The fixed top of a lifting robot closes the body around a frame that rises through it. Positions are from the robot's centre. The rising frame reaches 440 mm lengthwise and 300 mm across. The deck rests on walls 578 and 376 mm out, whose corners are cut by up to 180 mm. M8 threads lie at 368 and 350 mm in all four quarters, and at 552 mm on the long axis at both ends. It must cover side panels whose faces are at 665 and 442 mm, with 90 mm corner cuts, and stay inside touch edges at 690 and 454 mm. A lifting plate comes down to 18 mm above the walls. Four M8 screws below, 512 and 462 mm toward the front and 49 mm each side, need a key from above. A 100 kg person may step on the rim. Weight counts. 300 a year.

The step on the rim sets the thickness. At the most deeply cut wall corners the deck overhangs about 177 mm, so 100 kg bends it with 174 N m. If 200 mm of width shares that, 9.5 mm plate sees about 57 MPa, well under the yield of 5052-H32 at around 190 MPa. The opening leaves little plate behind the wall there, so this needs a test. In aluminium the deck weighs 16 kg; the same plate in steel would be 48 kg.

It is one flat piece, 1,342 x 896 mm, cut by laser. It reaches 6 mm past the side panels, 5 mm at their corner cuts, and covers their upper edges, yet stays 6 mm inside the side touch edges. The opening is 890 x 610 mm, 5 mm clear of the rising frame all round.

Six countersunk holes keep the M8 heads flush, since the lifting plate comes down to about 9 mm above the deck. Four 11 mm holes at the front let a key through to the screws below. The top outer edge, which hands and shins meet, is rounded 3 mm on the router.

The part in build123d (millimetres):

```python
"""Deck."""

from build123d import *

PL5 = 4.76
PL10 = 9.53
CLEAR = {3: 3.4, 4: 4.5, 5: 5.5, 6: 6.6, 8: 9, 10: 11}  # clearance holes; a tapped hole is drawn at its thread's size
SINK = {4: 9, 8: 18}  # ISO 10642 countersinks
SKIN_X, SKIN_Y, FACET = 665, 442, 90  # outer faces of skirt and band, and their corner cut
OVERHANG, DECK_R = 6, 3  # of the deck past the band, and the round on its edge
CORE_X = 578
CORE_Y = 376
LUG_HOLE = 21
LUG_X = 368
DECK_SCREWS = [(x, s * (CORE_Y - PL5 - LUG_HOLE)) for x in (-LUG_X, LUG_X) for s in (-1, 1)] + [(s * (CORE_X - PL5 - LUG_HOLE), 0) for s in (-1, 1)]
CARRIER_X = 440
CARRIER_Y = 300
CARRIER_GAP = 5
DRIVE_X = -445
MOTOR_SLOTS = [(x, y) for x in (-67, -17) for y in (-49, 49)]  # the four M8 screws below, measured from DRIVE_X


def both_ends(points):
    """The points, and the same turned half round."""
    return [*points, *((-x, -y) for x, y in points)]


def octagon(x, y, cut):
    return both_ends([(x, y - cut), (x - cut, y), (cut - x, y), (-x, y - cut)])


def outline(points, radius=0.0, mode=Mode.ADD):
    """A closed outline in the open sketch, its corners rounded."""
    with BuildSketch(mode=Mode.PRIVATE) as shape:
        with BuildLine():
            Polyline(*points, close=True)
        make_face()
        if radius:
            fillet(shape.vertices(), radius)
    add(shape.sketch, mode=mode)


def holes(points, d, mode=Mode.SUBTRACT):
    with Locations(*points):
        Circle(d / 2, mode=mode)


def window(centre, w, h, r, mode=Mode.SUBTRACT):
    with Locations(centre):
        RectangleRounded(w, h, r, mode=mode)


CLAMP_SCREWS = [(DRIVE_X + x, y) for x, y in MOTOR_SLOTS]

with BuildPart() as deck:
    with BuildSketch():
        outline(octagon(SKIN_X + OVERHANG, SKIN_Y + OVERHANG, FACET + 5), 8)
        window((0, 0), 2 * (CARRIER_X + CARRIER_GAP), 2 * (CARRIER_Y + CARRIER_GAP), 6)  # the carrier rises through it
        holes(CLAMP_SCREWS, CLEAR[10])  # a key reaches the motor plate's screws
    extrude(amount=PL10)
    fillet(deck.faces().sort_by(Axis.Z)[-1].outer_wire().edges(), DECK_R)
    with Locations(*[(x, y, PL10) for x, y in DECK_SCREWS]):
        CounterSinkHole(CLEAR[8] / 2, SINK[8] / 2, counter_sink_angle=90)

result = deck.part
```
